Behind a drone's camera yoke sits a small roll motor. It needs a cup round it that keeps dust out, centres it and limits its turn. Datum: the cup's seat on the bracket behind, on the motor axis; z forward, angles from horizontal, mm.
- Encoder board, 19.5 across and 0.8 thick, then the motor's base, 19.5 x 3. The rotor above is 21.5 across.
- Three M2 screws from the bracket, radius 7.5, at 60°, 180° and 300°, clamp everything.
- The bracket has a 10 mm hole and a 3 mm slot out to radius 9 at 0°, for the motor's plug and lead.
- The yoke's hub turns at z 15.8. Its two 2 mm pins, radius 13.5, at -35° and -145°, reach back to z 12.3.
- Free roll ±45°, stopped soon after; 0.04 N·m.
- Other leads pass at radius 13, at 0° and 180°.
- The cup moves 1 mm inside a 36 mm hole.
- 1,500 a year.

One moulding in PA6-GF30 centres the motor and limits its turn, but only screens it from dust: the gap at the hub and two windows in the floor, each about 3.8 x 13 mm, stay open. Fine dust gets in by them, so the motor must be blown clean after dusty flights. The cup is 33 mm across at the mouth, which leaves 1.5 mm to the surrounding hole, and 15.4 mm deep, which leaves 0.4 mm to the turning hub. The wall is 1.3 mm thick and leans in by 0.7° toward the floor, so the cup leaves its mould easily.

The floor is clamped under the motor, so I keep it to 1 mm. A low ring on it, 19.66 mm inside and 2.6 mm high, centres first the board and then the motor's base.

For the stop, a 1.2 mm rib stands at the bottom of the wall, up to z 14.9, and overlaps the pins by 2.6 mm. The pins start 55° to either side and touch it at about 48°. The motor's peak torque presses on it with only 40 / 13.5 = 3 N. The rib starts at radius 12.3, which leaves 1.1 mm of mould steel between its foot and the low ring. Started at radius 11.5, it would leave only 0.33 mm, and a web so thin and 2.6 mm tall would soon break. The pins meet the rib at radius 13.4.

The floor repeats the bracket's keyhole. Two arc windows, 3.8 mm wide, let the other leads pass outside the ring and swing as the yoke rolls.

The part in FreeCAD (millimetres):

```python
"""Roll housing."""

import math
import FreeCAD as App
import Part
from FreeCAD import Vector

WALL = 1.3
M2_CLEAR = 2.4
THIN_BOARD_T = 0.8
SERVO_D = 19.5
SERVO_L = 14
SERVO_PCD = 15
BASE_SCREWS = (60, 180, 300)
PLUG_HOLE, LEAD_SLOT = 10, 3  # keyhole behind the motor: its plug passes the hole and its lead lies in the slot
ROLL_FLOOR = 1
HUB_FRONT = 28.9
HUB_T = 5
ROLL_D = 33
HUB_BACK = HUB_FRONT + HUB_T
WAY_R, WAY_W, WAY_SWING = 13, 3.8, 20  # the leads pass round the roll motor and leave by two arc windows
ROLL_BASE = HUB_BACK + SERVO_L
BRACKET_Y = ROLL_BASE + THIN_BOARD_T + ROLL_FLOOR
ROLL_PIN_R = 13.5


def polar(radius, degrees):
    return Vector(radius * math.cos(math.radians(degrees)), radius * math.sin(math.radians(degrees)), 0)


def servo_holes(angles):
    return [polar(SERVO_PCD / 2, a) for a in angles]


def keyhole():
    hole = Part.makeCylinder(PLUG_HOLE / 2, ROLL_FLOOR)
    slot = Part.makeBox(SERVO_PCD / 2, LEAD_SLOT, ROLL_FLOOR, Vector(0, -LEAD_SLOT / 2, 0))
    slot_end = Part.makeCylinder(LEAD_SLOT / 2, ROLL_FLOOR, Vector(SERVO_PCD / 2, 0, 0))
    return hole.multiFuse([slot, slot_end]).removeSplitter()


def arc_window(middle):
    start, end = middle - WAY_SWING, middle + WAY_SWING
    r_in, r_out = WAY_R - WAY_W / 2, WAY_R + WAY_W / 2
    start_tip = polar(WAY_R, start) + polar(WAY_W / 2, start - 90)
    end_tip = polar(WAY_R, end) + polar(WAY_W / 2, end + 90)
    outline = Part.Wire([
        Part.Arc(polar(r_out, start), polar(r_out, middle), polar(r_out, end)).toShape(),
        Part.Arc(polar(r_out, end), end_tip, polar(r_in, end)).toShape(),
        Part.Arc(polar(r_in, end), polar(r_in, middle), polar(r_in, start)).toShape(),
        Part.Arc(polar(r_in, start), start_tip, polar(r_out, start)).toShape(),
    ])
    return Part.Face(outline).extrude(Vector(0, 0, ROLL_FLOOR))


def rib_outline(grow, z):
    x = 1.2 / 2 + grow
    y = 3.2 / 2 + grow
    middle = -ROLL_PIN_R - 0.4  # leaves 1.1 mm of mould steel between rib and pilot
    return Part.makePolygon([
        Vector(-x, middle - y, z),
        Vector(x, middle - y, z),
        Vector(x, middle + y, z),
        Vector(-x, middle + y, z),
        Vector(-x, middle - y, z),
    ])


ROLL_HOUSING_L, ROLL_DRAFT = BRACKET_Y - HUB_BACK - 0.4, 0.7


def make_roll_housing():
    """A cup round the roll motor, its floor on z = 0; a rib stops the yoke's two pins."""
    slope = math.tan(math.radians(ROLL_DRAFT))
    depth = ROLL_HOUSING_L - ROLL_FLOOR

    housing = Part.makeCone(ROLL_D / 2 - ROLL_HOUSING_L * slope, ROLL_D / 2, ROLL_HOUSING_L)
    bore_r = ROLL_D / 2 - WALL
    housing = housing.cut(Part.makeCone(bore_r - depth * slope, bore_r, depth, Vector(0, 0, ROLL_FLOOR)))
    bottom_edges = [e for e in housing.Edges if abs(e.CenterOfMass.z) < 0.01]
    housing = housing.makeFillet(0.8, bottom_edges)

    rib_top = ROLL_HOUSING_L - 0.5
    rib = Part.makeLoft([rib_outline(depth * slope, rib_top - depth), rib_outline(0, rib_top)], True, True)

    # pilot for the encoder board and the motor
    floor = Vector(0, 0, ROLL_FLOOR)
    pilot = Part.makeCylinder(WAY_R - WAY_W / 2 - 0.1, 2.6, floor)
    pilot = pilot.cut(Part.makeCylinder(SERVO_D / 2 + 0.08, 2.6, floor))
    housing = housing.fuse(rib).fuse(pilot).removeSplitter()

    openings = [keyhole()]
    openings += [Part.makeCylinder(M2_CLEAR / 2, ROLL_FLOOR, p) for p in servo_holes(BASE_SCREWS)]
    openings += [arc_window(middle) for middle in (0, 180)]
    for opening in openings:
        housing = housing.cut(opening)
    return housing.removeSplitter()


result = make_roll_housing()
Part.show(result)
```
